This is the foot between a rolling gantry's leg, a 40 mm square steel tube, and two ball carriages on one rail. From the foot's middle, x across the rail and y along it, the carriages centre on y = ±75; each has a face 100 wide and 80 long with four M10 threads on 82 x 62. The foot also holds a striker with a 6 mm shank at each end, at x = 0, y = ±125 and 6 above the carriages; a plunger bracket, with M6 screws at x = 41, y = ±11 and 6 mm dowels at y = ±24; and an index arm, with M8 screws at x = 0, y = −72 and −94. An air cylinder lifts the leg with 402 N, 100 mm off its middle along the rail. Welding may leave the leg 3 mm off the rail's gauge. Twelve a year.

The leg is welded on, so I choose S235, laser-cut to 106 x 250 from 15 mm plate, which covers both carriage faces.

The weld will pull the plate, and the two feet must end up in one plane. The sole is therefore faced after welding, which brings the plate down to 12, and a relief 60 long and 1 deep across its middle leaves only the two carriage seats to bear.

The carriage holes are also drilled after welding, at the true gauge, so they may land off-centre on the plate. Open notches 24 wide leave 4 mm round each 16 mm screw head. They are 6.2 deep for low heads, with 5.8 of steel left beneath. A leg the full 3 mm off also sets the plate's width. If it were only as wide as the carriages, the 11 mm holes on one side would leave 50 − 44 − 5.5 = 0.5 mm to its edge, and their screw heads would overhang it by 2 mm. At 106 wide it leaves 53 − 44 − 5.5 = 3.5 mm and seats the heads fully.

The lift puts 402 × 175 / 150 = 469 N on the nearer carriage, or about 117 N a screw, which is little for M10. Striker holes are reamed 13 deep in the end faces, at mid-thickness.

The model, in CadQuery:

```python
"""Transition plate."""

import math
import cadquery as cq

SIDES = (-1, 1)  # left, right
CLEARANCE = {4: 4.5, 5: 5.5, 6: 6.6, 8: 9, 10: 11, 16: 17.5}
LEAD_IN = 0.5
DOWEL_PRESS = 0.02  # a dowel's tight hole takes the undersize dowel reamer
CARRIAGE_H = 48
CARRIAGE_HOLES = (82, 62)
CARRIAGE_PITCH = 150
FOOT_W, FOOT_T = 106, 12  # 3 wider than the carriages on each side, as the leg may stand so far off the rail's gauge
FOOT_L, FOOT_RELIEF = 250, (60, 1)  # the sole is relieved between the two carriages
FOOT_NOTCH, FOOT_NOTCH_DEEP = 24, 6.2  # 4 of room round each screw head, as the holes are milled at the rails' gauge after welding
STRIKER_SHANK = 6  # DIN 6321
STRIKER_H = CARRIAGE_H + FOOT_T / 2
INDEX_ARM_SCREWS = (72, 94)  # given from the leg's middle
ZED_SCREW_PITCH = 22
ZED_DOWEL_PITCH = 48


def grid(across, along, x=0, y=0):
    return [(x + i * across / 2, y + j * along / 2) for i in SIDES for j in SIDES]


def reamed(wp, d, depth=None):
    return wp.cskHole(d, d + 2 * LEAD_IN, 90, depth)


DOWEL_DEEP = 13
FOOT_SCREWS = [p for s in SIDES for p in grid(*CARRIAGE_HOLES, y=s * CARRIAGE_PITCH / 2)]
FOOT_HOLDS, FOOT_TAPS = ([(way * CARRIAGE_HOLES[0] / 2, s * ZED_SCREW_PITCH / 2) for s in SIDES] for way in SIDES)  # to hold the foot while its sole is faced, and for the plunger's bracket
FOOT_ARM_TAPS = [(0, -y) for y in INDEX_ARM_SCREWS]
FOOT_DOWELS = [(CARRIAGE_HOLES[0] / 2, s * ZED_DOWEL_PITCH / 2) for s in SIDES]

plate = (
    cq.Workplane("XY")
    .box(FOOT_W, FOOT_L, FOOT_T, centered=(True, True, False))
    .cut(cq.Workplane("XY").box(FOOT_W, *FOOT_RELIEF, centered=(True, True, False)))
    .faces(">Z")
    .workplane(origin=(0, 0, 0))
    # the screw heads lie in open notches
    .pushPoints([(x + math.copysign(FOOT_NOTCH, x), y) for x, y in FOOT_SCREWS])
    .slot2D(3 * FOOT_NOTCH, FOOT_NOTCH)
    .cutBlind(-FOOT_NOTCH_DEEP)
    .pushPoints(FOOT_SCREWS)
    .hole(CLEARANCE[10])
    .pushPoints(FOOT_HOLDS + FOOT_TAPS)
    .hole(6)
    .pushPoints(FOOT_ARM_TAPS)
    .hole(8)
)
plate = reamed(plate.pushPoints(FOOT_DOWELS), 6 - DOWEL_PRESS)
for end in ("<Y", ">Y"):
    striker = plate.faces(end).workplane(origin=(0, 0, STRIKER_H - CARRIAGE_H))
    plate = reamed(striker.pushPoints([(0, 0)]), STRIKER_SHANK - DOWEL_PRESS, DOWEL_DEEP)

result = plate
```
